Under a robot's lift-off dome, this part closes the base and holds the treats. Heights are from the dome's seam, positions from the body's axis, front at −y. The bowl is 183 mm across inside, with screw bosses at (±30, −68), 24 below, and (±30, 77.5), 18 below. A stepper hangs at 12 above, ears at (±17.5, 8); its shaft carries a treat wheel, 120.4 across, underside at 16.5, whose hub is hollow from below, 58.4 across, up to 22. Beside the shaft an optical switch reaches up at 13.6 radius. Treats drop in front, 30 to 60 from the axis, into a chute screwed on at (±20.5, −54), 8 above. The dome's sprung tongues reach out to x = ±77.6, tops at 23, and lift 0.9 kg. Six contacts, 2.54 apart, sit at 77 radius, 217 degrees. Crumbs and damp must stay off the motor. 10,000 a year.

Food, a motor and a latch meet here, so one food-grade ABS moulding carries all three and leaves no joints where crumbs collect.

A platform 16 mm above the seam gives the stepper room below. On it stands a well 121.8 across, which leaves the treat wheel 0.7 mm at its rim. Its floor is flat for wiping. A dam 5.2 mm high surrounds the openings for shaft and switch. The drop hole is a little wider than one cell and has no collar where treats could lodge.

Two hooks catch the tongues by 1.7 mm, with 20 degree ramps so that the dome clicks on. Lifted with a jerk of three times its weight, the base puts about 13 N on each, or some 5 MPa in the 2.6 mm stem. Windows under the barbs let the mould's core form them without slides. Deep wells reach down to the bowl's bosses.

CAD program (build123d, mm):

```python
"""Deck. The dome's seam lies at z = 68, so heights here are 68 more than those from the seam."""

import math
from build123d import *

WALL = 2
DRAFT, PIN_DRAFT, SHUT_OFF = 1, 0.55, 3
FILLET, ROUND, ROOT_R = WALL / 2, 1.5 * WALL, WALL / 4  # inside and outside of a wall's corner, and the roots of ribs and bosses
SEAM_Z = 68
BODY_R = 93.5
INNER_R = 91.2  # 0.3 inside the bowl's rim
GATE_Y = 90.6
SMALL = dict(d=2.2, length=6.5, head=4.2, high=1.8, pilot=1.7, clear=2.5, boss=4.6)
LARGE = dict(d=2.6, length=8, head=4.9, high=2.1, pilot=2, clear=2.9, boss=5.4)
STOUT = dict(d=3.5, length=9.5, head=6.6, high=2.8, pilot=2.7, clear=4.2, boss=7)
WELL_BORE, WELL_D = 5.6, 8.6  # a sunk screw's well, at its floor
PLATFORM_R, PLATFORM_Z, PLATFORM_BACK, PLATFORM_DRAFT = 85, 84, 71, 3
NOTCH_ANGLE, NOTCH_R, NOTCH_W = 217, 69, 30
PLATFORM_CORNER = 6.5  # seen from above
CONTACT_R = 77
CONTACT_BODY = (4.6, 16.6)
CONTACT_FLANGE = (6.6, 18.6)
CONTACT_FLANGE_T = 0.8
WELL_R, WELL_TOP = 60.9, 107
WELL_FILLET = 0.7  # it stays 0.5 from the rotor's rim
DAM_R, DAM_T, DAM_TOP = 28.3, 1.3, 89.2  # under the rotor's hub, it keeps crumbs and damp from the shaft and the index switch
DECK_SCREWS = [(x, y, z) for x in (-30, 30) for y, z in ((-68, 44), (77.5, 50))]
INDEX_R = 13.6
INDEX_ANGLE = -45
INDEX_SCREW_R = 25.6
STEPPER_Z, STEPPER_OFFSET, STEPPER_EARS = 80, 8, 35  # 28 mm geared stepper
STEPPER_SHAFT = 5
STEPPER_SHAFT_L = 10
STEPPER_BOSS = 9
DROP = ((-13.4, -60), (13.4, -60), (7.6, -30.4), (-7.6, -30.4))  # one cell's floor and a little more, with no collar under it
CHUTE_SCREW = (20.5, -54)
CHUTE_LUG_Z = 76
HOOK_X, HOOK_W, HOOK_Z, HOOK_TOP, CATCH = 78, 8, 91.2, 95.7, 1.7
RAMP = 20
LOW = (Align.CENTER, Align.CENTER, Align.MIN)
CUT, KEEP = Mode.SUBTRACT, Mode.INTERSECT
BACKWARD = Plane(origin=(0, 0, 0), x_dir=(1, 0, 0), z_dir=(0, 1, 0))  # its y is -z


def tan(angle):
    return math.tan(math.radians(angle))


def post(places, d, tip, root, draft=DRAFT, mode=Mode.ADD, plane=Plane.XY):
    """Round bosses or cored holes, d across at the height tip, that widen toward the height root."""
    wide = d / 2 + abs(root - tip) * tan(draft)
    with Locations(*[plane.location * Pos(x, y, min(tip, root)) for x, y, *_ in places]):
        if not draft:
            Cylinder(d / 2, abs(root - tip), align=LOW, mode=mode)
        else:
            Cone(*((d / 2, wide) if tip < root else (wide, d / 2)), abs(root - tip), align=LOW, mode=mode)


def pad(places, size, tip, root, draft=DRAFT, r=0, mode=Mode.ADD, plane=Plane.XY):
    """Ribs, pads or pockets of that size at the height tip, that widen toward the height root."""
    more = abs(root - tip) * tan(draft)
    with BuildSketch(plane.offset(root), mode=Mode.PRIVATE) as outline:
        with Locations(*[place[:2] for place in places]):
            if r:
                RectangleRounded(size[0] + 2 * more, size[1] + 2 * more, r + more)
            else:
                Rectangle(size[0] + 2 * more, size[1] + 2 * more)
    drawn(outline.sketch, plane, tip - root, draft, mode)


def drawn(sketch, plane, amount, draft, mode=Mode.ADD):
    """Extrudes a sketch along the plane's normal, or against it, narrowing by the draft."""
    way = plane.z_dir * math.copysign(1, amount)
    faces = [face if face.normal_at().dot(way) > 0 else -face for face in sketch.faces()]
    extrude(faces, abs(amount), taper=draft, mode=mode)


def turned(points, mode=Mode.ADD):
    """A ring or disc from its section: corners (r, z), or (r, z, radius) where they are rounded."""
    with BuildSketch(Plane.XZ, mode=Mode.PRIVATE) as section:
        Polygon(*[corner[:2] for corner in points], align=None)
        for r, z, radius in (corner for corner in points if len(corner) == 3):
            fillet(section.vertices().sort_by_distance((r, z, 0))[0], radius)
    revolve(section.sketch, Axis.Z, mode=mode)


def blend(builder, r=ROOT_R):
    """Rounds the seams along which the last feature meets the part."""
    fillet(builder.edges(Select.NEW), r)


def pilots(places, screw, mouth, depth, plane=Plane.XY, mode=CUT):
    """Pilot holes for thread-forming screws, from the height mouth over the signed depth."""
    post(places, screw["pilot"] - (abs(depth) - 2) * tan(2 * PIN_DRAFT), mouth + depth, mouth, PIN_DRAFT, mode, plane)


SIDES = [Rot(0, 0, 0), Rot(0, 0, 180)]
NOTCH = Plane.XY.rotated((0, 0, NOTCH_ANGLE))
INDEX = Plane.XY.rotated((0, 0, INDEX_ANGLE))


def platform(grow, floor, top, edge_r, foot_r):
    """The deck's raised platform on a wide floor, with its flat back and the notch for the contacts; shrunk by a wall (grow below 0), it is the room underneath."""
    bottom = floor - 1
    grow += (SEAM_Z - bottom) * tan(PLATFORM_DRAFT)
    with BuildPart(mode=Mode.PRIVATE) as step:
        post([(0, 0)], 2 * (PLATFORM_R + grow), bottom, top, -PLATFORM_DRAFT)
        pad([(0, PLATFORM_BACK + grow + 20)], (200, 40), bottom, top, PLATFORM_DRAFT, mode=CUT)
        pad([(NOTCH_R + grow + 20, 0)], (40, NOTCH_W - 2 * grow), bottom, top, PLATFORM_DRAFT, mode=CUT, plane=NOTCH)
        upright = lambda: step.edges().filter_by(lambda edge: edge.bounding_box().size.Z > 1 and edge.center().X < PLATFORM_BACK).sort_by_distance((0, 0, floor))
        fillet(upright()[:2], PLATFORM_CORNER - grow)
        fillet(upright()[4:], PLATFORM_CORNER + grow)
        fillet(step.faces().sort_by(Axis.Z)[-1].edges(), edge_r)
        post([(0, 0)], 2 * BODY_R, floor - 2 * WALL, floor, 0)
        blend(step, foot_r)
    return step.part


def contact_seat(face, back):
    """The slot of a contact block. Its flange lies flush in the mating face, so that the pins' push seats it."""
    for size, end in ((CONTACT_BODY, back), (CONTACT_FLANGE, face + math.copysign(CONTACT_FLANGE_T, back - face))):
        pad([(CONTACT_R, 0)], [side + 0.15 for side in size], face, end, 0, mode=CUT, plane=NOTCH)


def hook_window():
    """The opening under a hook's barb."""
    with BuildPart(mode=Mode.PRIVATE) as opening:
        pad([(HOOK_X - 1.5, 0)], (3, HOOK_W + 0.6), HOOK_Z, PLATFORM_Z - WALL - 1, SHUT_OFF)
    return opening.part


under, within = PLATFORM_Z - WALL, PLATFORM_Z - WALL / 2
ears = [(-STEPPER_EARS / 2, STEPPER_OFFSET), (STEPPER_EARS / 2, STEPPER_OFFSET)]
lugs = [(side * CHUTE_SCREW[0], CHUTE_SCREW[1]) for side in (-1, 1)]
barb, land = HOOK_X - CATCH - 0.4, HOOK_Z + 0.6
with BuildPart() as hook:
    with BuildSketch(Plane.XZ):
        Polygon((HOOK_X, under + 1), (HOOK_X + 3, under + 1), (HOOK_X + 2.4, HOOK_TOP), (barb + (HOOK_TOP - land) * tan(RAMP), HOOK_TOP),
                (barb, land), (barb, HOOK_Z), (HOOK_X, HOOK_Z), align=None)
    extrude(amount=HOOK_W, both=True)
    pad([(HOOK_X, 0)], (20, HOOK_W - 0.4), HOOK_TOP, under, mode=KEEP)
    fillet(hook.edges().sort_by(SortBy.LENGTH)[-2:], 0.6)
with BuildPart() as deck:
    add(platform(0, SEAM_Z, PLATFORM_Z, ROUND, FILLET))
    add(platform(-WALL, SEAM_Z - WALL, under, FILLET, ROUND), mode=CUT)
    post([(0, 0)], 2 * INNER_R, SEAM_Z - WALL - 1, WELL_TOP, 0, KEEP)
    split(bisect_by=BACKWARD.offset(GATE_Y), keep=Keep.BOTTOM)
    # the well: a flat floor between its wall and the dam, open only to the chute
    turned([(WELL_R, within), (WELL_R + WALL + 0.3, within), (WELL_R + WALL, WELL_TOP - 0.4), (WELL_R + WALL - 0.4, WELL_TOP), (WELL_R + 0.4, WELL_TOP)])
    blend(deck, WELL_FILLET)
    turned([(DAM_R - DAM_T - 0.1, within), (DAM_R + 0.1, within), (DAM_R, DAM_TOP), (DAM_R - DAM_T, DAM_TOP)])
    blend(deck)
    with BuildSketch(Plane.XY.offset(under)) as drop:
        Polygon(*DROP, align=None)
        Circle(WELL_R - WELL_FILLET - 0.05, mode=KEEP)
        fillet([corner for corner in drop.vertices() if abs(corner.X) > min(abs(x) for x, _ in DROP) - 0.1], 1.5)
    extrude(amount=WALL, mode=CUT)
    # stepper
    post([(0, 0)], STEPPER_BOSS + 3.4, STEPPER_Z + 0.3, within)
    blend(deck)
    post([(0, 0)], STEPPER_BOSS + 0.5, under, STEPPER_Z, mode=CUT)
    post([(0, 0)], STEPPER_SHAFT + 1, under, PLATFORM_Z, 0, CUT)
    for tip in (STEPPER_Z, DAM_TOP):
        post(ears, STOUT["boss"], tip, within)
        blend(deck)
    pilots(ears, STOUT, STEPPER_Z, STEPPER_SHAFT_L)
    # index switch and chute
    pad([(INDEX_R, 0)], (13.9, 6.8), under, PLATFORM_Z, 0, mode=CUT, plane=INDEX)
    post([(INDEX_SCREW_R, 0)], SMALL["boss"], DAM_TOP - 0.3, PLATFORM_Z, plane=INDEX)
    pilots([(INDEX_SCREW_R, 0)], SMALL, under, 5.5, INDEX)
    post(lugs, LARGE["boss"], CHUTE_LUG_Z, within)
    blend(deck)
    pilots(lugs, LARGE, CHUTE_LUG_Z, 6.4)
    for x, y, z in DECK_SCREWS:
        top = PLATFORM_Z if y < 0 else SEAM_Z
        post([(x, y)], WELL_D, z, top - 1, 0.6)
        blend(deck)
        post([(x, y)], WELL_BORE, z + WALL, top, 0.6, CUT)
        post([(x, y)], LARGE["clear"], z, z + WALL, 0, CUT)
    with Locations(*SIDES):
        add(hook.part)
        blend(deck, FILLET)
        add(hook_window(), mode=CUT)
    contact_seat(SEAM_Z, SEAM_Z - WALL)

result = deck.part
```
